This slider moves three contact bridges in a safety switch. Datum: its front face at rest x = 0, line of the contacts z = 0 (mm).
- A plunger, Ø3.2 with its axis at z 2, pushes the front face. From rest the slider moves 2.6 towards it, and 0.9 the other way in passing.
- Guide: 4.7 wide, floor z -3.1, lid z 3.75.
- Fixed contact faces: x -0.1 and 12.2 (safety, facing +x), 29.0 (signal, facing -x).
- Bridges: 0.8 thick plus 0.6 tips; waist 3.2 high and 4.8 long across, ends 4.3 high. Each has a spring Ø3, bore 2.5, 6.3 free, 0.41 N/mm.
- At rest: safety gaps of 1.5 or more, held by solid material; signal closed. After 2.6: the reverse. Contact force at least 0.5 N.
- Return spring Ø3.8, axis z -5, in a trough to z -7.1, pushing from x 23.5; 16 long at rest.
- 18 N from the plunger; 600 V between poles; 30,000 a year.

The slider must be rigid, tough and insulating, so it is flame-retardant, glass-filled nylon of a CTI 600 grade. It is 4.4 mm wide and moulded, parted on its middle plane.

Each bridge has a window 3.5 mm high, too low for its 4.3 mm ends. It goes in lying flat and is stood up, and its waist then holds it.

The safety windows start with a solid ledge that keeps each gap at 1.8 mm. Over the 2.6 mm stroke that leaves 0.8 mm of overtravel. With 4.3 mm of spring length at rest, the closed force is 0.41 x 2.8 = 1.15 N. The signal window faces the other way, with 0.6 mm before its ledge lifts the bridge.

The thinnest wall between springs of two poles is 3.6 mm. Above a safety window 8.1 mm² remain, so 18 N gives about 2.2 MPa. A heel reaches down to the return spring, and small pips centre the springs.

The model, in FreeCAD:

```python
"""Carrier. A slider with a window for each bridge and a heel for the return spring.
Its front face at rest, the brief's x = 0, lies at x = 23.6 here; z is the same"""

import FreeCAD as App
import Part
from FreeCAD import Vector

PLAY = 0.15
SIDES = (-1, 1)
STROKE = 2.6
DETENT = 0.9
CASE_X0 = 20.6
CASE_END = 1.5
POLE_PITCH = 12.3
PARTITION = 5
DECK_Z = -3.1
TROUGH_Z = -7.1
CARRIER_W, CARRIER_TOP, WAIST_H, HEEL_X, HEEL_L = 4.4, 3.6, 3.2, 28.6, 2.5
STRIP_T = 0.8
PIP_D = 1.8
PIP_H = 0.4
TIP_H = 0.6
NC_GAP = 1.8
NO_OVERTRAVEL = 0.6
WINDOW_SPRING_L = 4.3
CHAMBER_L = POLE_PITCH - PARTITION
CHAMBERS = [CASE_X0 + CASE_END + i * POLE_PITCH for i in range(3)]
CASE_X1 = CHAMBERS[2] + CHAMBER_L + CASE_END
CARRIER_X0, CARRIER_X1 = CASE_X0 + STROKE + 0.4, CASE_X1 - DETENT
CLOSED = STRIP_T + 2 * TIP_H
POLES = [(CHAMBERS[0], 1, NC_GAP), (CHAMBERS[1], 1, NC_GAP), (CHAMBERS[2] + CHAMBER_L, -1, 0)]
RETURN_SPRING = (0.5, 3.8, 22, 24.6, 16)
RETURN_Z = TROUGH_Z + RETURN_SPRING[1] / 2 + PLAY


def span(x0, x1, width, height, y=0, z=0):
    """Makes a box from x0 to x1, centred on y and z."""
    return Part.makeBox(x1 - x0, width, height, Vector(x0, y - width / 2, z - height / 2))


def bridge_x(pole):
    """Where the contact side of a pole's bridge lies."""
    wall, way, gap = pole
    return wall + way * (CLOSED + gap)


def window_ends(pole):
    """The solid ledge and the spring seat of a pole's window in the carrier."""
    _, way, gap = pole
    return bridge_x(pole) + (0 if gap else NO_OVERTRAVEL), bridge_x(pole) + way * (STRIP_T + WINDOW_SPRING_L)


carrier = span(CARRIER_X0, CARRIER_X1, CARRIER_W, CARRIER_TOP - DECK_Z - 0.1, z=(CARRIER_TOP + DECK_Z + 0.1) / 2)
carrier = carrier.fuse(span(HEEL_X, HEEL_X + HEEL_L, CARRIER_W, -TROUGH_Z - 0.2, z=TROUGH_Z / 2))
for pole in POLES:
    x0, x1 = sorted(window_ends(pole))
    carrier = carrier.cut(span(x0, x1, CARRIER_W + 2, WAIST_H + 2 * PLAY))
for s in SIDES:
    carrier = carrier.cut(
        span(window_ends(POLES[0])[1] + 1.6, bridge_x(POLES[1]) - 1.6, CARRIER_W / 3, WAIST_H, y=s * CARRIER_W / 3)
    )
pips = [
    Part.makeCylinder(PIP_D / 2, 3 * PIP_H, Vector(x - 1.5 * PIP_H, 0, z), Vector(1, 0, 0))
    for x, z in [(HEEL_X + HEEL_L, RETURN_Z)] + [(window_ends(pole)[1], 0) for pole in POLES]
]
carrier = carrier.multiFuse(pips).removeSplitter()

result = carrier
Part.show(result)
```
